One block carries four steel needles up and down in a lab instrument, and also serves as the electrode of a level probe. Datum: centre of the carriage neck's end face; x right, y forward, z up.

- The neck is 14 x 24.5 mm, capped by an insulating cup 1.5 mm thick that also wraps 1.5 mm of its sides. Two insulating M3 screws at z -7.75 and 2.25 hold the block.
- Needles: 2.5 mm, at x ±9.5 and ±28.5, y 13, each with a 5.3 x 2.8 mm head on top. A 1/4-28 flat-bottom fitting, 7 mm long, seals on each head.
- Each needle must also be locked.
- An M4 level probe and an M4 tie post stand on top.
- Guide bushes lie 42 mm below the datum at the lowest point; keep 25 mm for a finger.
- 80 N up, shared by four needles; solvent drips; 200 a year.

An electrode must conduct, and a moving head should be light, so the block is milled from 6061-T6 and painted outside. It measures 80 x 27 x 40 mm and ends 16.75 mm below the datum, which leaves 25.5 mm over the bushes.

Each port is threaded 1/4-28, with a flat floor 9.8 mm down. The needle's head stands on that floor and fills the space up to the fitting, so the line seals directly on the needle and the block stays dry. A 2.6 mm hole guides the needle, and the lowest 15 mm is relieved to 3.4 mm to spare long drilling at the close size. An M3 set screw from the front locks each needle.

A pocket 3 mm deep in the back fits over the insulating cup. Its edge takes the 80 N upwards, so the two insulating screws only hold the block on against the tilt, 80 N x 13 mm = 1.0 N·m. Their heads are sunk 3 mm. The M4 threads for probe and post lie midway between ports, where most metal is left.

The part in CadQuery (millimetres):

```python
"""Needle block, drawn with the instrument's y and z, but with x from its own middle: the brief's datum lies at (0, -137, 512.75), and forward is -y."""

import cadquery as cq

RACK_T = 3.04
PORT = 6.35  # 1/4-28 UNF flat-bottom liquid port
PITCH = {2.5: 0.45, 3: 0.5, 4: 0.7, 5: 0.8, 6: 1, PORT: 0.907, 8: 1.25, 10: 1}
CLEAR = {2.5: 2.9, 3: 3.4, 4: 4.5, 5: 5.5, 6: 6.6, 8: 9}
COUNTERBORE = {3: 6, 4: 8, 5: 10, 6: 11}
RACK_Y, RACK_L = -300, 275.04
RACK_IN = (RACK_T, RACK_L - RACK_T)
NEEDLE_PITCH = 19
COLUMNS = [(k - 1.5) * NEEDLE_PITCH for k in range(4)]
CARRIER_L = 148
CARRIER_Y = (RACK_IN[0] + CARRIER_L / 2, RACK_IN[1] - CARRIER_L / 2)
FORMATS = {1: (7, 16.5, 7.6, 13, 14.5, 9.5), 3: (5, 24.5, 11.1, 13, 15.5, 9.5), 6: (4, 32, 15.5, 16.5, 15.5, 17)}
BUFFER_T = 4
NUT_FLANGE = 4
Z_RANGE = (-156, 4)
FOOT_TOP = 311
Z_CARRIAGE_L = 54
NECK = (14, 24.5, 27.5)
NECK_R, INSULATOR_T = 2, 1.5
NEEDLE_Y = RACK_Y + CARRIER_Y[1] - 1.5 * FORMATS[6][1]
HEAD_W, HEAD_Y, HEAD_Z = 80, (-162.5, -135.5), (496, 536)
HEAD_SCREWS, SET_SCREW_Z, PROBE_X, HOLDER_X = (505, 515), 516, 19, -19
NEEDLE_D = 2.5
PORT_DEPTH = 8
Z_NUT_FACE = -(BUFFER_T + NUT_FLANGE + Z_RANGE[1])
Z_SPAN = Z_RANGE[1] - Z_RANGE[0] + Z_CARRIAGE_L + 2 * BUFFER_T + NUT_FLANGE
Z_ORIGIN = FOOT_TOP + Z_SPAN
NECK_Z = Z_ORIGIN + Z_NUT_FACE - NECK[1] / 2


def tap(part, face, points, m, depth):
    """Blind threads; the core hole runs two pitches further."""
    core = round(m - PITCH[m], 1 if m > 3 else 2)
    return (
        part.copyWorkplane(face)
        .pushPoints(points)
        .hole(m, depth)
        .pushPoints(points)
        .hole(core, depth + 2 * PITCH[m])
    )


def round_neck(gap, y):
    """The outline of the Z carriage's neck, grown by a gap."""
    return (
        cq.Workplane("XZ", origin=(0, y[1], NECK_Z))
        .rect(NECK[0] + 2 * gap, NECK[1] + 2 * gap)
        .extrude(y[1] - y[0])
        .edges("|Y")
        .fillet(NECK_R + gap)
    )


(front, back), (bottom, top) = HEAD_Y, HEAD_Z
top_face = cq.Workplane("XY", origin=(0, 0, top))
front_face = cq.Workplane("XZ", origin=(0, front, 0))
needles = [(x, NEEDLE_Y) for x in COLUMNS]

holder = (
    cq.Workplane("XZ", origin=(0, back, (bottom + top) / 2))
    .rect(HEAD_W, top - bottom)
    .extrude(back - front)
    .edges("|Y")
    .fillet(1.5)
)
holder = holder.cut(round_neck(INSULATOR_T + 0.05, (back - 2 * INSULATOR_T, back)))

holder = tap(holder, top_face, needles, PORT, PORT_DEPTH)
holder = holder.copyWorkplane(top_face).pushPoints(needles).hole(NEEDLE_D + 0.1)
relief = cq.Workplane("XY", origin=(0, 0, bottom)).pushPoints(needles).circle(3.4 / 2).extrude(15)
holder = holder.cut(relief)

holder = tap(holder, front_face, [(x, SET_SCREW_Z) for x in COLUMNS], 3, NEEDLE_Y - front + 1.5)
holder = (
    holder.copyWorkplane(front_face)
    .pushPoints([(0, z) for z in HEAD_SCREWS])
    .cboreHole(CLEAR[3], COUNTERBORE[3], 3)
)
holder = tap(holder, top_face, [(PROBE_X, back - 6), (HOLDER_X, NEEDLE_Y)], 4, 7)

result = holder
```
